- Job: removable end of a clear tube that stores a paper recipe. It pulls off by hand, yet stays on when the tube is lifted.
- Datum: middle of the tube's axis; distances run along it.
- Tube: 40 mm outside; end face at 48, bored to 36.4 from 40 to 48. A notch in the end, 5 wide and 3 deep, points 50° above forward.
- The tube lies in a cradle of 22.4 mm radius. A 6 by 3 magnet in the cradle, at 52.5, faces the cap from directly behind, south pole forward, and must attract it.
- A decorative metal ring, 2.5 wide, 43 inside and 44.2 outside, sits at 57 to 59.5.
- The cap may reach to 70.
- Handled with wet fingers. One a year.

Pulling off and staying on call for a soft, steady grip, which a printed press fit can't keep. A silicone O-ring, 33.5 by 1.5, does it: the groove leaves 1.35 mm for the cord and squeezes it by 10%.

The cap is printed in PLA on its closed end, as the spigot starts 1 mm inside the rim and would otherwise begin in the air. It is printed in 0.1 mm layers, sanded at its rounded edge, then painted. It is 44 mm across, 0.4 mm clear of the cradle, and ends at 61.5 with an R1.8 edge.

The tube enters a 40.4 mm socket and stops on its floor at 48. Inside it a 35.9 mm spigot carries the O-ring. A 30 mm bore saves material and leaves a 2.5 mm roof.

A key 4.4 mm wide enters the tube's notch. It fixes the cap's turn, so the magnet in its pocket always faces straight back. The pocket is 3.2 mm deep, and the magnet sits 0.2 mm below the surface, glued in with its north pole outward. The ring's groove is 2.7 mm wide with a 43 mm floor.

CAD program (build123d, mm):

```python
"""Tube cap. The right end, which pulls off. z runs outward along the tube from its middle, x points forward and y up."""

from build123d import *

WALL = 2.5
PLAY = 0.3  # round printed pieces
TUBE_D = 40
TUBE_WALL = 2
TUBE_LONG = 96
END_D, END_Y, RING_Y, RING_W, RING_D, END_TIP, END_R = 44, 40, 57, 2.5, 44.2, 61.5, 1.8
RING_T = 0.6
MOUTH_ANGLE = 50
TUBE_SLOT_R = 2
MAGNET_D, MAGNET_H, MAGNET_Y = 6, 3, 52.5
SEAL_CORD = 1.5
SEAL_Y = 43.2
SEAL_SQUEEZE = 0.1
TUBE_SEAT = 36.4
NOTCH_W, NOTCH_DEEP = 5, 3  # in the tube's end, for the cap's key
CUT = Mode.SUBTRACT
BEHIND = (-1, 0, 0)


def seat(at, way):
    """A place on a face, with z pointing out of it."""
    return Plane(at, z_dir=way).location


def rod(d, z0, z1, mode=Mode.ADD):
    with Locations((0, 0, (z0 + z1) / 2)):
        Cylinder(d / 2, abs(z1 - z0), mode=mode)


def turned(*points, mode=Mode.ADD):
    """Revolves a half section (radius, z) about z."""
    revolve(Plane.XZ * outline(*points), Axis.Z, mode=mode)


def holes(places, d, z0, z1):
    with Locations(*places):
        rod(d, z0, z1, CUT)


def outline(*points):
    with BuildSketch() as sketch:
        with BuildLine():
            Polyline(*points, close=True)
        make_face()
    return sketch.sketch


def pad(w, h, r, at=(0, 0)):
    with BuildSketch() as sketch:
        with Locations(at):
            RectangleRounded(w, h, r)
    return sketch.sketch


def cap_body(key_angle):
    """The cap without its O-ring groove: a socket with a spigot, a key for the tube's notch, a magnet's pocket and the ring's groove."""
    floor, r, groove = TUBE_LONG / 2, TUBE_SEAT / 2 - 0.25, (RING_Y - 0.1, RING_Y + RING_W + 0.1)
    with BuildPart() as cap:
        rod(END_D, END_Y, END_TIP)
        fillet(cap.edges().group_by(Axis.Z)[-1], END_R)
        turned(*((a, b) for a, bs in ((RING_D / 2 - RING_T, groove), (END_D, groove[::-1])) for b in bs), mode=CUT)
        rod(TUBE_D + 0.4, END_Y, floor, CUT)
        turned((0, END_Y + 1), (r - 0.6, END_Y + 1), (r, END_Y + 1.6), (r, floor), (0, floor))
        key = pad(NOTCH_W - 2 * PLAY, 2 * (NOTCH_DEEP - PLAY), TUBE_SLOT_R - PLAY, (0, floor))
        extrude(Plane.YZ.rotated((0, 0, key_angle)).offset(r - 1) * key, amount=TUBE_WALL + 2)
        rod(30, END_Y, END_TIP - WALL, CUT)
        holes([seat((-END_D / 2, 0, MAGNET_Y), BEHIND)], MAGNET_D + 0.2, -MAGNET_H - 0.2, 0)
    return cap.part


groove, rim = TUBE_SEAT / 2 - (1 - SEAL_SQUEEZE) * SEAL_CORD, TUBE_SEAT / 2
with BuildPart() as cap:
    add(cap_body(MOUTH_ANGLE))
    turned((groove, SEAL_Y - 1), (rim, SEAL_Y - 1), (rim, SEAL_Y + 1), (groove, SEAL_Y + 1), mode=CUT)  # for the O-ring

result = cap.part
```
